When a manipulator's arm reaches the end of its level travel, two rollers run against elastic buffers. This part holds one buffer on the inside of the head's steel side plate.

- Buffer: 40 mm in diameter, with an M8 × 18 stud. Its axis is level, parallel to the plate and 23 mm from it, at the height of the roller's centre.
- Energy: 35 J in 15 mm of squeeze.
- Room: two rails leave 100 mm of height, centred on the buffer's axis.
- The buffer must be replaceable; its holder stays on the plate for good.
- Four per machine, 200 a year.

If the buffer's force rises evenly, 35 J in 15 mm ends at 2 × 35 / 0.015 = 4.7 kN. That force acts 23 mm from the plate and tries to bend the block off it.

A piece of S355 flat bar, 60 × 46 × 20 mm, is enough. Its 60 mm side stands upright against the plate, where 107 N m on a section modulus of 60 × 20² / 6 = 4,000 mm³ gives 27 MPa. It leaves 20 mm free to each rail.

The block is welded to the plate with 6 mm fillets along its two 20 mm ends and its back. The side toward the roller stays bare, because the buffer's rim is only 23 − 20 = 3 mm from the plate and a fillet there would keep it from seating. The two end fillets alone, 4.2 mm thick at the throat, have a section modulus of 2 × 4.2 × 20² / 6 = 560 mm³. There 107 N m gives 191 MPa, against about 240 MPa that a fillet weld on S355 may carry.

The tapped M8 hole is in the middle of the 46 mm width, which puts the buffer's axis at 23 mm. The 20 mm thickness takes the whole 18 mm stud without letting it through. Before the weld, sawing and one tapped hole are all the work there is, and the block fits at either end and on either side.

CAD program (CadQuery, mm):

```python
"""Buffer block."""

import cadquery as cq

BUFFER_BLOCK_L, BUFFER_BLOCK_W, BUFFER_BLOCK_T = 60, 46, 20

result = (
    cq.Workplane("XY")
    .box(BUFFER_BLOCK_L, BUFFER_BLOCK_W, BUFFER_BLOCK_T)
    .faces(">Z")
    .workplane()
    .hole(8)
)
```
